Coolant and chips collect in a tray under a router's table, and the operator wants to watch the cut from the side. Design the tray's long wall.

1. It stands on the tray's floor, 606 mm long, flush with the floor's edge.
2. The floor has holes for M3 screws from below, 4 mm in from that edge, at the middle and 253 mm either side. The screws reach 8 mm above the floor.
3. The short walls butt against its inner face. They are 8 mm thick, and their outer faces are 606 mm apart. Each has an M3 thread in its end, 50 mm above the floor.
4. The table's surface is 18 mm above the floor; splashes must be held at least 35 mm above that.
5. Joints get a bead of sealant. Nothing may stand out of the outer face.
6. 600 a year.

Seeing through the wall settles the material: clear acrylic, laser-cut, which also leaves a clean edge. It is 606 long and 60 high, so it ends 42 above the table's surface.

The lower edge has to take M3 threads, and that sets the thickness. In 8 mm sheet a thread in the middle has 2.5 mm of acrylic on each side; in 5 mm it would have 1 mm and split easily. The three holes are tapped 10 deep for screws that enter 8.

At each end one countersunk hole, 4 from the edge and 50 up, takes the screw into the short wall and keeps its head flush. The weak spot is here: the 6.7 mm countersink leaves only 0.6 mm to the end of the pane. These screws are therefore only nipped up, and the sealant does the sealing.

The part in build123d (millimetres):

```python
"""Long pane. Lies flat: the edge on the floor is at y = 0, the outer face on top."""

from build123d import *

def pair(a, *others):
    """Points at -a and +a, for each of the second coordinates."""
    return [(s * a, b) for b in others for s in (-1, 1)]


PITCH = {3: 0.5, 4: 0.7, 5: 0.8, 6: 1.0, 8: 1.25}
TAP_DRILL = {3: 2.5, 4: 3.3, 5: 4.2, 6: 5.0, 8: 6.8}
CLEAR = {3: 3.4, 4: 4.5, 5: 5.5, 6: 6.6}
CONE = 2.24
TRAY_L = 606
TRAY_H = 60
PANE_T = 8
LONG_PANE_BOLTS = (-253, 0, 253)
CORNER_BOLT_Z = 50
WAYS = {"+X": (1, 0, 0), "-X": (-1, 0, 0), "+Y": (0, 1, 0), "-Y": (0, -1, 0), "+Z": (0, 0, 1), "-Z": (0, 0, -1)}
DOWN = (Align.CENTER, Align.CENTER, Align.MAX)


def spots(way, level, points=((0, 0),)):
    """Places on the face that looks along way, at that level; points give the other two coordinates in the order x, y, z."""
    k = "XYZ".index(way[1])
    return [Plane((*p[:k], level, *p[k:]), x_dir=(0, 1, 0) if k == 0 else (1, 0, 0), z_dir=WAYS[way]).location for p in points]


def slab(x, y, z, mode=Mode.ADD):
    with Locations((sum(x) / 2, sum(y) / 2, sum(z) / 2)):
        Box(abs(x[1] - x[0]), abs(y[1] - y[0]), abs(z[1] - z[0]), mode=mode)


def both(size):
    return -size / 2, size / 2


def drilled(places, d, depth):
    with Locations(*places):
        Cylinder(d / 2, depth, align=DOWN, mode=Mode.SUBTRACT)


def sunk(places, d):
    """A 90 degree cone of that diameter at the face."""
    with Locations(*places):
        Cone(0.5, d / 2, d / 2 - 0.5, align=DOWN, mode=Mode.SUBTRACT)


def tapped(places, d, depth, through=False):
    drilled(places, d, depth)
    if not through:
        drilled(places, TAP_DRILL[d], depth + 3 * PITCH[d])


def clear(places, d, depth):
    drilled(places, CLEAR[d], depth)


def countersunk(places, d, depth):
    clear(places, d, depth)
    sunk(places, CONE * d)


with BuildPart() as pane:
    slab(both(TRAY_L), (0, TRAY_H), (0, PANE_T))
    tapped(spots("-Y", 0, [(x, PANE_T / 2) for x in LONG_PANE_BOLTS]), 3, 10)
    countersunk(spots("+Z", PANE_T, pair((TRAY_L - PANE_T) / 2, CORNER_BOLT_Z)), 3, PANE_T)

result = pane.part
```
